- This small pivot does two jobs in a hand-drive changeover: it pushes a sliding clutch, and it carries a strut that props the clutch in place.
- Datum: the clutch's axis; distances are radial from it.
- Shift fork: inner face at 26.3 mm, with a reamed 4 mm hole running outward to 32.9 mm.
- Strut: 2.5 mm thick, 5 mm bore, at 20 to 22.5 mm. It must swing freely and not come off.
- A hairpin spring of 5.4 mm inside diameter sits between strut and fork.
- Clutch groove: 6.3 mm wide, floor at 14 mm, rim at 19 mm. The clutch turns at up to 66 rpm.
- Load: 25 N along the clutch's axis, at the groove.
- Greased, inside a closed case; 600 a year.

Three neighbours sit in line, so the pin is stepped and is turned from 42CrMo4 bar in one go, then parted off. Alloy steel suits the end that rubs in the turning groove.

The 6 mm head reaches in to 15 mm, 1 mm clear of the groove's floor. Its inner shoulder at 19.6 mm keeps the strut on. The journal is 4.95 mm, free in the 5 mm bore and inside the spring. The 4.03 mm tail presses into the fork's 4 mm hole until the journal's shoulder meets the fork, which fixes the position without a gauge.

The load acts about 9.3 mm from the fork. On the tail at the fork's face, 25 × 9.3 N mm gives 36 MPa.

CAD program (build123d, mm):

```python
"""Strut pin."""

import math
from collections import namedtuple
from build123d import *

COARSE = {2: 0.4, 2.5: 0.45, 3: 0.5, 4: 0.7, 5: 0.8, 6: 1, 8: 1.25, 10: 1.5, 12: 1.75, 14: 2, 16: 2}
BREAK = 0.5  # lead-in on square outer corners; smaller where a shoulder is narrow
LEAD_IN, LEAD_IN_L = 20, 1.3  # angle and length of the cone in a bore's mouth that an O-ring enters, to ISO 3601-2: it opens wider than the ring
Turned = namedtuple("Turned", "outside bore grooves inner_grooves threads inner_threads rounds", defaults=[()] * 6)


def steps(z, *rows):
    """Corners of a stepped outline that starts at z. A row is (diameter, to) or, for a cone, (diameter, last diameter, to)."""
    corners = []
    for *d, to in rows:
        corners += [c for c in ((d[0], z), (d[-1], to)) if c not in corners[-1:]]
        z = to
    return corners


def lead_in(d, length=LEAD_IN_L):
    """The diameter at the mouth of a bore's lead-in."""
    return round(d + 2 * length * math.tan(math.radians(LEAD_IN)), 2)


DOG_BORE = 28
FORK_PIN_FROM = DOG_BORE / 2 + 1
STRUT_FROM = 20
STRUT_SEAT = 26.3
STRUT_PIN = Turned(steps(FORK_PIN_FROM, (6, STRUT_FROM - 0.4), (4.95, STRUT_SEAT), (4.03, STRUT_SEAT + 6)))


def outline(piece):
    """The half section of a turned piece as (diameter, z) corners, up the outside and down the bore, with its square outer corners broken."""
    (_, low), (_, high), bore = piece.outside[0], piece.outside[-1], list(piece.bore)
    inside = [(0, high), (0, low)] if not bore else [*([(0, high), (0, bore[-1][1])] if bore[-1][1] < high else []), *bore[::-1], *([(0, bore[0][1]), (0, low)] if bore[0][1] > low else [])]
    ring, broken = [Vector(d / 2, z) for d, z in [*piece.outside, *inside]], []
    for before, corner, after in zip(ring[-1:] + ring, ring, ring[1:] + ring[:1]):
        come, go = corner - before, after - corner
        size = min(BREAK, come.length / 2.5, go.length / 2.5)
        square = corner.X > 0 and come.normalized().cross(go.normalized()).Z > 0.99 and size > 0.15
        broken += [corner - come.normalized() * size, corner + go.normalized() * size] if square else [corner]
    return [(round(2 * p.X, 3), round(p.Y, 3)) for p in broken]


def half(points):
    """A face in the XZ plane from (diameter, z) corners."""
    return Face(Wire.make_polygon([(d / 2, 0, z) for d, z in points]))


def section(piece):
    """The face that a turned piece is revolved from, with its grooves."""
    face = half(outline(piece))
    for grooves, open_to in ((piece.grooves, 1000), (piece.inner_grooves, 0)):
        for d, start, end in grooves:
            face = face.cut(half([(d, start), (open_to, start), (open_to, end), (d, end)])).faces()[0]
    for d, z, radius in piece.rounds:
        face = face.fillet_2d(radius, face.vertices().sort_by_distance((d / 2, 0, z))[:1])
    return face


def hole_pitch(hole):
    return hole.pitch or COARSE[hole.d]


def hole_line(hole):
    """A hole's wall from its mouth inward, as (diameter, depth). A blind tapped hole is drilled three pitches deeper."""
    line = [(lead_in(hole.d, hole.lead), 0), (hole.d, hole.lead)] if hole.lead else [(hole.d, -1 if hole.through else 0)]
    line.append((hole.d, hole.depth))
    if hole.kind == "tap" and not hole.through:
        pitch = hole_pitch(hole)
        line += [(hole.d - pitch, hole.depth), (hole.d - pitch, hole.depth + 3 * pitch)]
    if hole.kind == "ream" and not hole.through:
        line += [(hole.d - 0.2, hole.depth), (hole.d - 0.2, hole.depth + 0.5)]
    if hole.kind in ("tap", "drill", "ream") and not hole.through:
        line.append((0, line[-1][1] + line[-1][0] / 2 / math.tan(math.radians(hole.point / 2))))
    return line


def holes(*listed):
    """Solids to take away for the listed holes."""
    solids = []
    for hole in listed:
        line = hole_line(hole)
        face = half([(0, line[0][1]), *line, *([(0, line[-1][1])] if line[-1][0] else [])])
        solids.append(Plane(hole.at, z_dir=-Vector(hole.out)).location * Solid.revolve(face, 360, Axis.Z))
    return solids


piece = STRUT_PIN
drilled = ()

with BuildPart() as part:
    revolve(section(piece), Axis.Z)
    if drilled:
        add(holes(*drilled), mode=Mode.SUBTRACT)

result = part.part
```
